- A ring in an archery scope that holds the pin with the aiming dot, and the fibre that lights it.
- Datum: bore axis, and the ring's front face.
- Housing: Ø37.2 seat, with a step bored 32.5 in front. A retainer presses at Ø36.2 to 36.9, 4.6 behind the datum.
- Behind that plane: an O-ring, 33 × 1 mm, to be kept in place when the lens is out. The lens starts at 5.4.
- Pin: Ø0.7 tube. Its stem stands 2.2 behind the datum, from 5.5 to 10.5 below the axis. Bends of R5.5 lead forward to the dot on the axis, 4.5 in front of the datum, and sideways to a tangent at radius 17.4.
- Fibre: Ø0.25, at least 300 mm wound; light arrives at depths 1.6 to 4.0.
- A #2-56 flat-point screw, 20° below the right, depth 1.2, must stop rotation.
- Touch on the dot: 2 N sideways. Support in the clear view: 1.5 mm wide at most; from 10.3 below the axis down, a vial stands in front.
- 1,500 a year.

The pin needs backing that the archer can't see. A blade 0.7 mm wide, the pin's own width, rises behind it from a post at the bottom. At its root it is 2.75 mm deep: 2 N × 9.3 mm / 0.225 mm³ = 83 MPa in bending. The dot stands 8.4 mm in front of the blade's middle, so the touch also twists the root: 2 N × 8.4 mm / 0.38 mm³ = 44 MPa in shear. Together that makes √(83² + 3 × 44²) = 113 MPa, well within the 276 MPa at which 6061-T6 yields. The blade widens to 1.0 mm where the vial starts to cover it.

I turn the ring from bar as a disc, then mill the opening, the pin's bed and the notch in one set-up. A drill's cone in the back brings the blade's rear edge forward toward the axis.

The pin's foot lies in a curved channel 1 mm wide, against its inner wall and floor, which set the dot's height before the glue cures. The groove, 2 mm wide and 1.3 mm deep, takes three turns of fibre, 328 mm. A 33.3 mm lip stretches the O-ring by 1% and so keeps it. A notch 2.4 mm wide takes the 2.18 mm screw.

The model, in FreeCAD:

```python
"""Pin carrier."""

from math import asin, cos, degrees, radians, sin, sqrt, tan
import FreeCAD as App
import Part
from FreeCAD import Vector

THROAT_R = 16.25
SET_ANGLE = -20
CARRIER_R, CARRIER_T, CARRIER_EDGE = 18.55, 4.6, 0.2
LIP_R, CARRIER_L = 16.65, 5.3  # the O-ring is stretched over this lip
GROOVE_R, GROOVE_Y, GROOVE_W = 17.25, 1.8, 2
KEY_R, KEY_W, KEY_CORNER = 18.05, 2.4, 0.5  # notch for the set screw's tip
BLADE_TOP, BLADE_ROOT, BLADE_CONE_R, BLADE_CONE = -0.3, 3.5, 5, 118  # a blade as wide as the pin backs it
POST_TOP, CHANNEL_W = -11.7, 1
PIN_D = 0.7
FIBRE_D = 0.25
PIN_Y, PIN_BEND_R, PIN_END = GROOVE_Y + 0.4, 22 * FIBRE_D, 1.2  # both bends are easy enough for acrylic
PIN_BACK, COIL_R = PIN_Y + PIN_D / 2, GROOVE_R + FIBRE_D / 2 + 0.01
FOOT_LEAD = degrees(asin(PIN_BEND_R / (COIL_R - PIN_BEND_R)))  # the pin's foot turns this much past square to meet the coil
FOOT_Z = -(COIL_R - PIN_BEND_R) * cos(radians(FOOT_LEAD))


def polar(r, angle):
    return Vector(r * cos(radians(angle)), 0, r * sin(radians(angle)))


def arc(start, end, centre):
    """The shorter arc from start to end about centre."""
    outward = (start + end) * 0.5 - centre
    outward.normalize()
    middle = centre + outward * (start - centre).Length
    return Part.Arc(start, middle, end).toShape()


def carrier_opening():
    """The carrier's bore, with the post that follows the pin's foot and the blade that rises from it."""
    flare = THROAT_R - COIL_R + PIN_BEND_R
    shoulder = PIN_BEND_R - sqrt(flare**2 - (FOOT_Z - POST_TOP) ** 2)
    root = POST_TOP + sqrt(BLADE_ROOT**2 - (BLADE_ROOT + PIN_D / 2 - shoulder) ** 2)

    blade_top = Vector(PIN_D / 2, 0, BLADE_TOP)
    blade_root = Vector(PIN_D / 2, 0, root)
    post_edge = Vector(shoulder, 0, POST_TOP)
    throat = polar(THROAT_R, FOOT_LEAD - 90)
    side = [
        Part.makeLine(blade_top, blade_root),
        arc(blade_root, post_edge, Vector(PIN_D / 2 + BLADE_ROOT, 0, root)),
        arc(post_edge, throat, Vector(PIN_BEND_R, 0, FOOT_Z)),
    ]
    other_side = [edge.mirror(Vector(0, 0, 0), Vector(1, 0, 0)) for edge in reversed(side)]
    top = Part.makeLine(Vector(-PIN_D / 2, 0, BLADE_TOP), blade_top)
    bore = Part.Arc(throat, Vector(0, 0, THROAT_R), Vector(-throat.x, 0, throat.z)).toShape()
    wire = Part.Wire([top] + side + [bore] + other_side)
    return Part.Face(wire).extrude(Vector(0, CARRIER_L, 0))


def channel():
    """The channel whose inner wall and floor locate the pin's foot."""
    middle = PIN_BEND_R + (CHANNEL_W - PIN_D) / 2
    inner, outer = middle - CHANNEL_W / 2, middle + CHANNEL_W / 2
    bend = Vector(PIN_BEND_R, 0, FOOT_Z)

    def foot(r, along):
        """A point at r from the bend's centre, and this far along the straight end."""
        return bend + polar(r, FOOT_LEAD - 90) + polar(along, FOOT_LEAD)

    outer_start = bend + Vector(-outer, 0, 0)
    inner_start = bend + Vector(-inner, 0, 0)
    wire = Part.Wire([
        arc(outer_start, foot(outer, 0), bend),
        Part.makeLine(foot(outer, 0), foot(outer, PIN_END)),
        Part.Arc(foot(outer, PIN_END), foot(middle, PIN_END + CHANNEL_W / 2), foot(inner, PIN_END)).toShape(),
        Part.makeLine(foot(inner, PIN_END), foot(inner, 0)),
        arc(foot(inner, 0), inner_start, bend),
        Part.Arc(inner_start, bend + Vector(-middle, 0, CHANNEL_W / 2), outer_start).toShape(),
    ])
    return Part.Face(wire).extrude(Vector(0, PIN_BACK, 0))


cone_y = CARRIER_L - BLADE_CONE_R / tan(radians(BLADE_CONE / 2))
profile = [(0, 0), (CARRIER_R - CARRIER_EDGE, 0), (CARRIER_R, CARRIER_EDGE), (CARRIER_R, GROOVE_Y), (GROOVE_R, GROOVE_Y),
           (GROOVE_R, GROOVE_Y + GROOVE_W), (CARRIER_R, GROOVE_Y + GROOVE_W), (CARRIER_R, CARRIER_T), (LIP_R, CARRIER_T),
           (LIP_R, CARRIER_L), (BLADE_CONE_R, CARRIER_L), (0, cone_y), (0, 0)]
carrier = (
    Part.Face(Part.makePolygon([Vector(x, y, 0) for x, y in profile]))
    .revolve(Vector(0, 0, 0), Vector(0, 1, 0), 360)
    .cut(carrier_opening())
)

# The pin's bed along the blade and through the post, and the notch for the set screw
bed_start = Vector(-BLADE_ROOT, PIN_Y - PIN_BEND_R, POST_TOP)
bed_corner = Vector(-BLADE_ROOT, PIN_BACK, POST_TOP)
bed_bend = Vector(-BLADE_ROOT, PIN_BACK, -PIN_BEND_R)
bed_end = Vector(-BLADE_ROOT, PIN_Y - PIN_BEND_R, PIN_D / 2)
bed = Part.Face(Part.Wire([
    Part.makeLine(bed_start, bed_corner),
    Part.makeLine(bed_corner, bed_bend),
    arc(bed_bend, bed_end, Vector(-BLADE_ROOT, PIN_Y - PIN_BEND_R, -PIN_BEND_R)),
    Part.makeLine(bed_end, bed_start),
])).extrude(Vector(2 * BLADE_ROOT, 0, 0))

notch = Part.makeBox(KEY_W, GROOVE_Y, KEY_W, Vector(KEY_R, 0, -KEY_W / 2))
corners = [edge for edge in notch.Edges if abs(edge.tangentAt(edge.FirstParameter).y) > 0.9]
notch = notch.makeFillet(KEY_CORNER, corners)
notch.rotate(Vector(0, 0, 0), Vector(0, -1, 0), SET_ANGLE)

result = carrier.cut(bed).cut(channel()).cut(notch).removeSplitter()
Part.show(result)
```
